On a pool cleaner's roller this part takes the drive from a gear train and passes it to the roller's core and to a track wheel. Measure outward from the core's end face. The core has a square socket there, 56.4 mm across flats with 16.6 mm corner radii, 16 mm deep and drafted 0.6°. The driving gear has 26 teeth, module 2, 20°, lies from 2 to 10 mm out, and is 56 mm away. The wheel begins at 10 mm and has a hexagonal bore 13 mm across flats, straight for 7 mm. Everything turns at 48 rpm on a fixed 8 mm stainless axle, wet and sandy. Fixed stops at the core's inner end and at the wheel's outer face keep core, gear and wheel together, with 1.5 mm of end play in all, 1 mm of it inward and 0.5 mm outward. One roller may have to take the whole side's 3.5 N m. Make 80,000 a year.

Three drives meet here, so I put all three shapes into one acetal moulding: a square plug, a ring of 30 teeth and a hexagon. No key or screw is needed, and acetal runs on the wet axle by itself.

The teeth are 10 mm wide and cover the driver's full 8, or 7 of them when the roller has slid inward by its 1 mm of play. The plug goes 8 mm into the core with walls of about 2.2 mm, and its wide square keeps the pressure on the core low. The gear is hollowed to a 50 mm pocket with four ribs, which keeps sections even so that the teeth stay round.

The hexagon is 11 mm long, straight for the first 7 and tapered beyond to lead the wheel on. There 3.5 N m on 13 mm with an 8.3 mm bore gives about 10 MPa of shear. The teeth are the weakest section: the same torque puts 117 N on one tooth at the 30 mm pitch radius, which over those 7 mm bends its root at about 23 MPa, a third of acetal's yield. The axle bearing is a 7 mm land with 0.3 mm of play for sand, and the bore flares from both ends of it for the mould's pins.

The model, in CadQuery:

```python
"""Roller gear. Plugs the roller's core, and drives the wheel by its hexagon.

z runs outward along the axle; z = 0 lies 2 mm out from the core's end face.
"""

import math
import cadquery as cq

wall = 2.5
core_x = (4, 162)
core_hub_af = 60
core_corner = 19
wheel_hex = 13
hex_land = 7
axle_d = 8
running = 0.3  # play of the wet plain bearings, wide enough for sand
module = 2
gear_x = 164
gear_wide = 8
roller_teeth = 30


def slope(degrees):
    return math.tan(math.radians(degrees))


def polar(radius, degrees):
    return (radius * math.cos(math.radians(degrees)), radius * math.sin(math.radians(degrees)))


def regular(flats, sides, radius):
    points = [polar(flats / 2 / math.cos(math.pi / sides), 360 * (k + 0.5) / sides) for k in range(sides)]
    return cq.Sketch().polygon(points + points[:1]).vertices().fillet(radius)


def spur(teeth, z):
    """Involute teeth of 20 degrees with round roots, thinned for backlash; one tooth points along x."""
    pitch = module * teeth / 2
    base, root, tip = pitch * math.cos(math.radians(20)), pitch - 1.25 * module, pitch + 0.95 * module
    foot, low = root + 0.7, max(base, root + 1.1)

    def roll(r):
        return math.tan(math.acos(base / r)) - math.acos(base / r)

    def half(r):
        return math.degrees((math.pi * module / 2 - 0.2) / 2 / pitch + roll(pitch) - roll(max(r, base)))

    def at(r, way, k):
        return polar(r, 360 * k / teeth + way * half(r))

    outline = cq.Workplane("XY", origin=(0, 0, z)).moveTo(*at(foot, -1, 0))
    for k in range(teeth):
        outline = (
            outline.lineTo(*at(low, -1, k))
            .threePointArc(at((low + tip) / 2, -1, k), at(tip, -1, k))
            .lineTo(*at(tip, 1, k))
            .threePointArc(at((low + tip) / 2, 1, k), at(low, 1, k))
            .lineTo(*at(foot, 1, k))
            .threePointArc(polar(root, 360 * (k + 0.5) / teeth), at(foot, -1, k + 1))
        )
    return outline.close()


def core_socket(grow):
    """The square that fits the core's end, grown outward."""
    side = core_hub_af - 3.6 + 2 * grow
    return cq.Sketch().rect(side, side).vertices().fillet(core_corner - 2.4 + grow)


seat = core_x[1] - gear_x

# toothed ring
gear = spur(roller_teeth, seat).extrude(gear_wide - seat, taper=0.5)
gear = gear.cut(
    cq.Workplane("YX", origin=(0, 0, gear_wide)).circle(50.5 / 2).extrude(gear_wide - seat, taper=1)
)

# hollow plug in the core
gear = gear.union(
    cq.Workplane("YX", origin=(0, 0, seat)).placeSketch(core_socket(0.04)).extrude(8, taper=0.6)
)
gear = gear.cut(
    cq.Workplane("XY", origin=(0, 0, seat - 8)).placeSketch(core_socket(-2.2)).extrude(8 - wall, taper=1)
)

# spokes and hub
gear = gear.union(
    cq.Workplane("XY", origin=(0, 0, seat))
    .polarArray((5 + 26) / 2, 45, 360, 4)
    .rect(26 - 5, 1.6)
    .extrude(gear_wide - 1.5 - seat, taper=0.5)
)
gear = gear.union(
    cq.Workplane("XY", origin=(0, 0, seat)).circle(15.8 / 2).extrude(gear_wide - seat, taper=1)
)

# hexagon, with a tapered lead-in
hexagon = regular(wheel_hex + 0.06, 6, 0.8)
gear = gear.union(
    cq.Workplane("XY", origin=(0, 0, gear_wide)).placeSketch(hexagon).extrude(hex_land)
)
gear = gear.union(
    cq.Workplane("XY", origin=(0, 0, gear_wide + hex_land)).placeSketch(hexagon).extrude(11 - hex_land, taper=4)
)

# axle bore: a straight land that flares toward both ends
bore = (axle_d + running) / 2
low_end, high_end = seat - wall - 0.5, gear_wide + 11
gear = gear.cut(
    cq.Workplane("XZ")
    .polyline([
        (0, low_end),
        (bore + (4 - low_end) * slope(0.8), low_end),
        (bore, 4),
        (bore, 11),
        (bore + (high_end - 11) * slope(0.8), high_end),
        (0, high_end),
    ])
    .close()
    .revolve(360, (0, 0, 0), (0, 1, 0))
)

result = gear
```
